Under a drone's boom, a lift motor's mount is clamped to a 30 mm carbon tube, and this part is the clamp's upper half; 240 are needed a year. Taking the tube's axis and the clamp's middle as datum, the lower half is 48 mm wide and 32 mm long, ends 0.3 mm below the axis, and has four M4 screws from below at ±19.5 mm across and ±8 mm along, whose tips reach 10 mm above the axis. The motor pulls up with 141 N, 58 mm along from the middle, and must lean 5° from vertical, to the left on one boom and to the right on the other, set by a 3 mm dowel that stands upright in the tube's top; two 4 mm leads run along above, 2.3 mm to either side of the middle, with their undersides 19.5 mm over the axis.

One part has to serve both booms, so the lean is built into the dowel's hole. It is 3.1 mm wide and tilted 5° from the cap's own upright; turned end for end, the same cap leans the other way.

But for two rounded edges, the section is constant along the tube, so I mill it on end from 6061-T6, with a 30.1 mm bore for a thin bond line. It starts 0.3 mm above the axis, which leaves a 0.6 mm slit for the screws to close. The crown is 4 mm thick, 19 mm above the axis. Tilted, its high edge reaches 19.8 mm, but 8.3 mm out, beside the leads; under them it clears by 0.2 mm. A lead that sags will rub there, and a square edge would cut into it, so the crown's two end edges are rounded to 1 mm. The flanks slope down to 9 mm to save weight.

The thrust tips the mount about the clamp's front edge: 141 N x 42 mm = 5.9 N m. The rear screws, 24 mm away, share about 250 N. Each has 9.7 mm of thread in the cap, which is ample. The four holes are drilled and tapped in a jig.

CAD program (CadQuery, mm):

```python
"""Mount cap. The upper half of a motor mount's clamp, about the boom tube's axis, which is z; y is up. It is doweled and bonded on the tube, and so sets the motor's cant; to starboard it is turned end for end."""

import math
import cadquery as cq

CANT = 5  # all four lean inboard about their boom's tube, so that a yaw command's side force adds to its drag torque
SEAT = 0.2  # a bonded seat in plywood or a printed piece is this much wider; this milled one takes half
TUBE_D = 30
COLLAR_Y = (42, 74)
COLLAR_W, COLLAR_SLIT, COLLAR_SCREWS = 48, 0.6, [(x, y) for x in (-19.5, 19.5) for y in (-8, 8)]  # screws from the clamp's middle
KEY_HOLE = 3.1

TUBE_SEAT = TUBE_D + SEAT / 2
CAP_SHOULDER, CAP_TOP = 9, TUBE_D / 2 + 4  # of a mount's cap, from the tube's axis
CAP_KEY = (
    (CAP_TOP + 0.5) * math.sin(math.radians(CANT)),
    (CAP_TOP + 0.5) * math.cos(math.radians(CANT)),
)  # the mouth of its dowel's hole

foot, half = COLLAR_SLIT / 2, COLLAR_W / 2
length = COLLAR_Y[1] - COLLAR_Y[0]

tube = cq.Workplane("XY").circle(TUBE_SEAT / 2).extrude(length, both=True)
screws = (
    cq.Workplane("XZ", origin=(0, foot, 0))
    .pushPoints(COLLAR_SCREWS)
    .circle(2)
    .extrude(-(CAP_TOP - foot))
)
key = (
    cq.Workplane(cq.Plane(origin=(0, 0, 0), xDir=(0, 0, 1), normal=(*CAP_KEY, 0)))
    .circle(KEY_HOLE / 2)
    .extrude(math.hypot(*CAP_KEY))
)

cap = (
    cq.Workplane("XY")
    .polyline([(half, foot), (half, CAP_SHOULDER), (10, CAP_TOP), (-10, CAP_TOP), (-half, CAP_SHOULDER), (-half, foot)])
    .close()
    .extrude(length / 2, both=True)
    .cut(tube)
    .edges("|X").edges(">Y").fillet(1)  # the crown's end edges, on which a sagging lead may rub
    .cut(screws)
    .cut(key)
)

result = cap
```
